A gloved hand turns this piece to lock a hinged lid on a socket. Datum: the socket's rim and axis; angles anticlockwise from 3 o'clock.

- It turns on the lid's hub, 67.7 mm across, behind a 69.6 mm bead. The lid's brim, 88 mm across, has its front 6 mm ahead of the rim; the bead starts 1.75 mm further on.
- It must go on without tools and stay on.
- Two bayonet lips, outer radius 47.2 mm, have gaps at 42° to 116° and 222° to 258°. Locked, 108° clockwise against an end stop on each lip, the bearing points are 6.2 mm behind the rim.
- The lid's arm, at 12 o'clock, reaches radius 50.7 mm at the brim and 51.1 mm at 17 mm behind the rim. Its edge at 67° may serve as the unlocked stop; from 5.5 mm behind the rim forward the arm widens, and its edge reaches 52° at the brim.
- A sprung nub on the lid, its tip at radius 50.8 mm and 283.5°, needs a catch.
- Hand torque 5 N m; rain must drain.
- Room 130 mm across; 20,000 a year.

To snap over the bead, the 68.2 mm hole must stretch by 1.4 mm, or 2%. Polycarbonate takes that, and moulding gives grips, lugs and catch in one piece.

The ring is 110 mm across and 24 mm high, with twelve ribs 1.7 mm high for a glove. Inside it starts at radius 51.2 mm and widens backward, which clears the lid's arm.

Two opposite lugs reach in to radius 44.5 mm and so overlap the lips by 2.7 mm. Each spans 17°, which passes both gaps. At 5 N m they press the stops with about 5,000 / (2 × 46) = 54 N each. Unlocked, one lug rests by the arm's edge, and a small ridge inside catches the nub. The ring is pushed on 60° clockwise of there, where the lugs miss the arm's wide front, and then turned back.

The lugs' bearing faces are undercuts. One slide forms both, through a window 16 mm wide in the ring's side. That saves lifters in the mould, and the window lets rain out.

CAD program (build123d, mm):

```python
"""Lid ring."""

from math import hypot, radians, tan
from build123d import *

DRAFT = 0.8
DEEP_DRAFT = 0.6
TAPER = tan(radians(DRAFT))
PLAY = 0.25
LIP_START = 42
LEAD_ARC = 20
RAMP_T = 5
RAMP_PITCH = 5.5
DISC_R = 34.8
SEAL_T = 4
SQUEEZE = 1.2
BRIM_T, RING_T = 3.2, 2
FINGER_H = 5
NUB = (3, 3, 0.5)
RIDGE_AT = (51.7, 285.3)
RING_R, RING_H, BAND_H, GRIPS, GRIP_H, GRIP_ARC, GRIP_EDGE = 55, 24, 6.5, 12, 1.7, 7.5, 0.7
SEAM_W, SEAM_DEPTH = 0.6, 0.5
RING_IN = 51.2
LOCK_TURN = 108
BEAD = 0.7
LUG_R, LUG_H, LUG_END, LUG_ARC, WINDOW_W = 44.5, 3.5, 67.2, 17, 16
EDGE = 0.3
LID_Z = SEAL_T - SQUEEZE
LID_TOP = LID_Z + BRIM_T
RING_TOP = LID_TOP + RING_T
LOCK_AT = LUG_END - LUG_ARC - LOCK_TURN
LUG_Z = -RAMP_T - RAMP_PITCH * (LIP_START - LEAD_ARC - LOCK_AT) / 360
HUB_R = DISC_R - BEAD - PLAY


def turned(outline):
    """An outline of (radius, z), revolved about the axis."""
    with BuildPart() as body:
        with BuildSketch(Plane.XZ):
            Polygon(*outline, align=None)
        revolve(axis=Axis.Z)
    return body.part


def sectors(radii, arcs, web=0):
    """Parts of a ring between two radii, with a web of so many degrees between neighbours."""
    with BuildSketch() as sketch:
        for start, end in arcs:
            with BuildLine():
                outer, inner = [CenterArc((0, 0), r, start + web / 2, end - start - web) for r in reversed(radii)]
                Line(inner @ 0, outer @ 0)
                Line(inner @ 1, outer @ 1)
            make_face()
    return sketch.sketch


foot, lean, hole, seam = RING_TOP - RING_H, RING_H * TAPER, HUB_R + PLAY, RING_TOP - SEAM_DEPTH
with BuildPart() as ring:
    add(turned([(hole, seam), (DISC_R + SEAM_W, seam), (DISC_R + SEAM_W + EDGE, RING_TOP), (RING_R - lean, RING_TOP), (RING_R, foot),
                (RING_IN + lean, foot), (RING_IN, LID_TOP), (hole + EDGE, LID_TOP), (hole, LID_TOP + 2 * EDGE)]))
    # Recesses leave twelve grip ribs and the band
    with BuildSketch(Plane.XY.offset(RING_TOP)), PolarLocations(0, GRIPS):
        add(sectors((RING_R - GRIP_H - lean, RING_R + 2), [(-180 / GRIPS, 180 / GRIPS)], GRIP_ARC))
    extrude(amount=BAND_H - RING_H, taper=DRAFT, mode=Mode.SUBTRACT)
    crests = [e for e in ring.edges() if e.bounding_box().size.Z > 2 * BAND_H and hypot(e.center().X, e.center().Y) > RING_R - 1]
    fillet([*crests, *ring.faces().sort_by(Axis.Z)[-1].outer_wire().edges()], GRIP_EDGE)
    # Two lugs, and the ridge that clicks behind the lid's nub
    with BuildSketch(Plane.XY.offset(LUG_Z)), PolarLocations(0, 2):
        add(sectors((LUG_R, RING_IN + 1), [(LUG_END - LUG_ARC, LUG_END)]))
    extrude(amount=-LUG_H, taper=DRAFT)
    with BuildSketch(Plane.XY.offset(LID_TOP)), PolarLocations(RIDGE_AT[0], 1, RIDGE_AT[1]):
        RectangleRounded(*NUB, rotation=45)
    extrude(amount=-FINGER_H, taper=DEEP_DRAFT)
    # In place of lifters, one slide moulds both lugs through a window, which drains the locked ring
    with BuildSketch(Plane.YZ.rotated((0, 0, LUG_END - LUG_ARC / 2)).offset(RING_IN - 1)), Locations((0, LUG_Z)):
        Rectangle(WINDOW_W, LID_TOP - LUG_Z, align=(Align.CENTER, Align.MIN))
    extrude(amount=RING_R - LUG_R, mode=Mode.SUBTRACT)

result = ring.part
```
